- End stop for the opening stroke of a miniature air cylinder, 3 cycles a second.
- It travels on a 2.94 mm rod and must stay in place on it without other means.
- Datum: the washer under it, 5 mm across. With the jaws parallel, the fixed stop face is 2.4 mm above; 1.6 mm of that must remain free for the stroke.
- The stop face is a ring, 3.5 mm inside and 5.7 mm outside.
- The bore round it is 6 mm, and air must pass.
- Steady push at 8 bar: 22.6 N; up to 100 N at rest, when the jaws are forced open. Landing energy: about 8 mJ, an estimate.
- Greased, -10 to 60 °C. 4,000 a year.

The stroke takes 1.6 mm of the 2.4 mm, so the bumper can be 0.8 mm thick. In so little height it needs a tough elastomer, and I choose TPU, injection moulded. The shape is a plain ring that leaves an open mould without slides.

The outside is 5 mm, the same as the washer, so it is backed all over and air passes round it. The hole is 2.8 mm and stretches by 5% over the rod, which holds the bumper in place.

The upper rim is bevelled to a 4.6 mm nose. It first touches the stop between 3.5 and 4.6 mm, on 7 mm², and stiffens as it is pressed. The steady 22.6 N then makes 3.2 MPa, and 100 N makes 14 MPa. Whether it stands that, and the landings over its life, has to be tested.

The part in build123d (millimetres):

```python
"""Bumper."""

from build123d import *

BUMPER_OD, BUMPER_ID, BUMPER_T = 5, 2.8, 0.8  # grips the rod
BUMPER_NOSE_D = 4.6  # tapered, so that it stiffens as it is pressed
ON_BASE = (Align.CENTER, Align.CENTER, Align.MIN)

with BuildPart() as bumper:
    Cylinder(BUMPER_OD / 2, BUMPER_T, align=ON_BASE)
    chamfer(bumper.edges().sort_by(Axis.Z)[-1], (BUMPER_OD - BUMPER_NOSE_D) / 2)
    Hole(BUMPER_ID / 2)

result = bumper.part
```
